- Purpose: a threaded post between a frame tube and the thin deck of an inspection robot. Four take lifting eyebolts (DIN 580, M8); two hold the lid lock's keeper with M8 screws.
- Below: a square steel tube, 25 mm wide with a 1.5 mm wall, whose top is flat over 19 mm.
- Above: the underside of the deck, 13 mm over the tube. The deck is 2 mm aluminium with an 11 mm hole on the post's axis, and must carry no lifting load.
- Pull: up to 672 N along the axis when the robot is hoisted, and with it 210 N sideways, as the sling's 1.2 m legs lean 17° inward.
- The tub is painted after welding and works in damp air.
- Quantity: 360 a year.

The height is given: 13 mm fills the gap, so the deck rests on the post and isn't bent when a screw is tightened. The free choice is the diameter. Round S235 bar of 18 mm stays on the tube's 19 mm flat, and leaves a ring 5 mm wide round the M8 thread, of which 3.5 mm supports the deck round its 11 mm hole.

The bar is sawn, drilled and tapped right through, which is simpler than a blind thread. An eyebolt loses 2 mm of its thread in the deck and has 11 mm left in the steel, 1.4 diameters.

S235 welds to the tube without preheating. The weld runs π x 18 = 56 mm round the foot. The tube's 1.5 mm wall allows a throat of about 1 mm, so 672 N gives 12 MPa. The 210 N sideways pulls in the eye, up to 43 mm above the tube, and bends the weld with 9 N m; on a section of π x 18² / 4 x 1 = 254 mm³ that adds 36 MPa. The sum, 48 MPa, is a fifth of S235's yield strength.

The part in FreeCAD (millimetres):

```python
"""Tapped boss."""

import FreeCAD as App
import Part
from FreeCAD import Vector

BOSS = (18, 13)

bore = 8
outside = BOSS[0]
start = 0
end = BOSS[1]

boss = Part.makeCylinder(outside / 2, end - start, Vector(0, 0, start))
hole = Part.makeCylinder(bore / 2, end - start, Vector(0, 0, start))

result = boss.cut(hole)
Part.show(result)
```
